We need the rod that guides the travelling block of a small air-driven gripper and stops it turning. There are two per unit, so 2,000 a year.

Measure from the bottom of the rod's seat in the fixed flange. The seat is 6.03 mm across and 2.5 mm deep, and an M3 screw through its floor reaches 6.5 mm into the rod. The block rides on two bronze bushes, bored 6 H7. At home they cover 8.5 to 18.5 mm and 40.5 to 48.5 mm. The block then moves 25 mm away from the flange, and both bushes must stay fully supported. Aim for 0.02 mm of play. A wiper rides on the rod too and is pushed over its end at assembly. Against the flange, a polyurethane buffer washer 2.5 mm thick, bored 5.8 mm, grips the rod and stops the block at home.

At home the block's bore is closed 75 mm out. Bending is up to 0.2 N m per rod. Abrasive glass and copper dust is everywhere. While the screw is tightened, only the far end can be reached.

The outer end of the travel sets the length. The far bush then reaches 73.5 mm, and a 0.9 mm deep screwdriver slot beyond it makes 74.4 mm, inside the 75 mm available. The slot lets a driver hold the rod from the only end in reach.

Bending doesn't decide the diameter: 200 N mm on a 6 mm rod is about 9 MPa. The bushes do, and 6 mm also leaves 1.5 mm of wall around the M3 thread.

Dust calls for a hard surface, so it is hardened shaft steel, turned, ground to 5.96 mm and hard chromed 0.01 mm thick. That makes 5.98 mm and leaves the 0.02 mm of play. The thread is 7.5 mm deep for 6.5 mm of screw. Both ends have a 30 degree ramp, 0.3 mm high. The rod must go through the wiper threaded end first: the ramp there spares the lip, but the slot is deeper than its ramp is long, and its edges would cut it.

CAD program (FreeCAD, mm):

```python
"""Guide rod, drawn as ground, before chrome. z = 0 is the slotted outer end; the threaded end, at z = 74.4, stands on the bottom of the flange's seat."""

import FreeCAD as App
import Part
from FreeCAD import Vector
from math import radians, tan

RUN = 0.04  # off the shaft as ground; chrome takes back 0.02 and leaves 0.02 of play
LEAD = 0.3  # lead-in of seats, spigots and shaft ends
DEBURR = 0.1  # mouths of threads and of holes near an edge
SEAL_LEAD_ANGLE = 60  # included angle of a mouth or rod end that a seal passes
RAMP_L = LEAD / tan(radians(SEAL_LEAD_ANGLE / 2))
DRILL_POINT = 140
PITCH = {2.5: 0.45, 3: 0.5, 4: 0.7, 5: 0.8}
BODY_L = 66.5
CAP_T = 3.5
ROD_SEAT_DEPTH = 2.5
ROD_SCREW = 3
ROD_THREAD = 7.5
BUFFER_T = 2.5
FLANGE_X = BODY_L + CAP_T + BUFFER_T
ROD_END_X = FLANGE_X + ROD_SEAT_DEPTH
ROD = 6
ROD_D = ROD - RUN
DRIVER_SLOT_W, DRIVER_SLOT_DEPTH = 1, 0.9  # in the rod's outer end, for a 0.8 x 4 screwdriver
LIFT_STROKE = 25
INNER_BUSH_X = 26.5
GUIDE_ROD_L = ROD_END_X - INNER_BUSH_X + LIFT_STROKE + DRIVER_SLOT_DEPTH


def drilled_depth(size, thread):
    return thread + 1.5 * PITCH[size] + DEBURR


def drill_point(d, depth):
    height = d / 2 / tan(radians(DRILL_POINT / 2))
    return Part.makeCone(0, d / 2, height, Vector(0, 0, -depth - height))


def seat(d, depth, lead=LEAD, angle=90):
    """A flat-bottomed hole with a lead-in."""
    height = lead / tan(radians(angle / 2))
    hole = Part.makeCylinder(d / 2, depth, Vector(0, 0, -depth))
    return hole.fuse(Part.makeCone(d / 2, d / 2 + lead, height, Vector(0, 0, -height)))


def tapped_hole(size, thread):
    core, depth = size - PITCH[size], drilled_depth(size, thread)
    drilled = Part.makeCylinder(core / 2, depth, Vector(0, 0, -depth))
    return seat(size, thread, DEBURR).multiFuse([drilled, drill_point(core, depth)])


def plain_rod(length):
    """A ground rod from z = 0, with a ramp at each end; the one at z = length goes through the wiper."""
    radius = ROD_D / 2
    shaft = Part.makeCylinder(radius, length - 2 * RAMP_L, Vector(0, 0, RAMP_L))
    outer_ramp = Part.makeCone(radius - LEAD, radius, RAMP_L)
    wiper_ramp = Part.makeCone(radius, radius - LEAD, RAMP_L, Vector(0, 0, length - RAMP_L))
    return shaft.multiFuse([outer_ramp, wiper_ramp]).removeSplitter()


def driver_slot():
    return Part.makeBox(2 * ROD, DRIVER_SLOT_W, DRIVER_SLOT_DEPTH, Vector(-ROD, -DRIVER_SLOT_W / 2, 0))


rod = plain_rod(GUIDE_ROD_L)
rod = rod.cut(driver_slot())
rod = rod.cut(tapped_hole(ROD_SCREW, ROD_THREAD).translated(Vector(0, 0, GUIDE_ROD_L)))

result = rod.removeSplitter()
Part.show(result)
```
